Two wire ropes, 0.53 mm thick, have to be wound together by one gearmotor. Each pulls up to 100 N and needs room for 120 mm plus two spare turns, in a single layer.

Heights are from the gearhead's face.
- Motor shaft: 4 mm, with a flat that leaves 3.5 mm, up to 15.
- Foot bearing: 6 mm bore, from 2 to 7.
- A hardened 4 mm pin must be carried on the same axis, from 20 to 36. The head bearing and a clutch run on it.
- A gear turns on the pin from 24.8 up.
- The wires leave at heights 15 and 20, on straight lines 4.77 mm from the axis.
- The housing's bore is 11.5 mm from height 12 up. Wire must not slip past the spool's rims.

Each wire ends in a crimped stop, 1.6 mm across and 2.5 long, which must not stand out into the winding. It runs dry, indoors; 200 a year.

The spool joins motor shaft, pin and two wires on one axis, so journal, bore and tracks are turned in one set-up. I use 7075-T6 aluminium for its strong threads. At 100 N a wire the torque is 2 x 100 x 0.00477 = 0.95 N m.

A 9 mm core puts the wire's centre at 4.77 mm. Six turns take 3.2 mm, so each track is 4 mm wide. The wire holes, at heights 16.5 and 18.5, lie close against the middle rim, and from there to the track's far rim (3.5 - 0.265) / 0.53 = 6.1 turns fit; 120 mm and the two spare turns take 6.01. At 16 and 19, 1 mm from the middle rim, only 5.2 turns would fit. That is 95 mm and the two spare turns, 25 mm too little. The holes are 0.9 mm, which clears the rim by 0.05 mm; 1 mm holes would graze it. The 11 mm flanges leave 0.25 mm to the housing, less than half a wire.

The bore slips over the shaft up to 15.5 mm. Above that it is 3.97 mm, tight on the pin. An M3 set screw at 10.3 mm bears on the shaft's flat, in a wall of 3.5 mm.

The stops hide in the bore between shaft and pin. Each wire enters by a 0.9 mm hole and comes out through a 1.8 mm hole opposite. It takes its stop there and is drawn back. The 1.8 mm holes are at 16 and 19, since at the wire holes' heights they would cut into the middle rim. In the bore each stop shifts 0.5 mm to its wire hole, and 0.4 mm is left between the two stops. The top narrows to a 7 mm boss under the gear.

CAD program (build123d, mm):

```python
"""Twin spool."""

from build123d import *

SHAFT_D = 4
SHAFT_L = 15
SPOOL_D, FLANGE_D, FLANGE_T, TRACK_W, TRACK_Z, SET_SCREW_Z, ANCHOR_Z = 9, 11, 1, 4, (15, 20), 10.3, (16, 19)
ANCHOR_HOLES = (0.9, 1.8)  # for the wire, and for its stop
WIRE_HOLE_Z = (16.5, 18.5)  # close against the middle rim, for 6.1 turns in one layer; the stops' holes are at ANCHOR_Z, clear of the rim
SPOOL_BOSS_D = 7
GEAR_Z = 24.8
BEARINGS = {"686": (6, 13, 5, 8.2), "684": (4, 9, 4, 5.6), "683": (3, 7, 3, 4.3)}  # bore, outside, width, inner ring
LOWER_T = 7
TIGHT = 0.03
EASY = 0.02
LOW = (Align.CENTER, Align.CENTER, Align.MIN)


def turned(outline):
    """A solid of revolution about z, from its outline (radius, z)."""
    with BuildPart() as part:
        with BuildSketch(Plane.XZ) as section:
            Polygon(*outline, align=None)
        revolve(section.sketch, Axis.Z)
    return part.part


SPOOL_SEAT = SHAFT_L + 0.5  # the bore slips on the motor's shaft up to here, and is tight on the spool pin above


def spool_profile():
    """The twin spool's outside, from its journal up."""
    bore, _, width, _ = BEARINGS["686"]
    foot, journal, flange, core = LOWER_T - width, (bore - EASY) / 2, FLANGE_D / 2, SPOOL_D / 2
    profile = [(journal - 0.3, foot), (journal, foot + 0.3), (journal, LOWER_T), (3.8, LOWER_T), (3.8, LOWER_T + 0.5), (flange, LOWER_T + 0.5)]
    for z in TRACK_Z:
        profile += [(flange, z - TRACK_W / 2), (core, z - TRACK_W / 2), (core, z + TRACK_W / 2), (flange, z + TRACK_W / 2)]
    top = TRACK_Z[1] + TRACK_W / 2 + FLANGE_T
    return profile + [(flange, top), (SPOOL_BOSS_D / 2, top), (SPOOL_BOSS_D / 2, GEAR_Z)]


profile, tight = spool_profile(), (SHAFT_D - TIGHT) / 2
with BuildPart() as spool:
    add(turned([*profile, (tight + 0.3, GEAR_Z), (tight, GEAR_Z - 0.3), (tight, SPOOL_SEAT), (SHAFT_D / 2, SPOOL_SEAT), (SHAFT_D / 2, profile[0][1])]))
    with Locations((0, 0, SET_SCREW_Z)):  # M3, onto the shaft's flat
        Cylinder(1.5, FLANGE_D, rotation=(0, -90, 0), align=LOW, mode=Mode.SUBTRACT)
    for heights, way, d in zip((WIRE_HOLE_Z, ANCHOR_Z), (-1, 1), ANCHOR_HOLES):  # each wire goes in by the small hole, takes its stop outside the large one, and is drawn back
        with Locations(*[(0, 0, z) for z in heights]):
            Cylinder(d / 2, FLANGE_D, rotation=(90 * way, 0, 0), align=LOW, mode=Mode.SUBTRACT)

result = spool.part
```
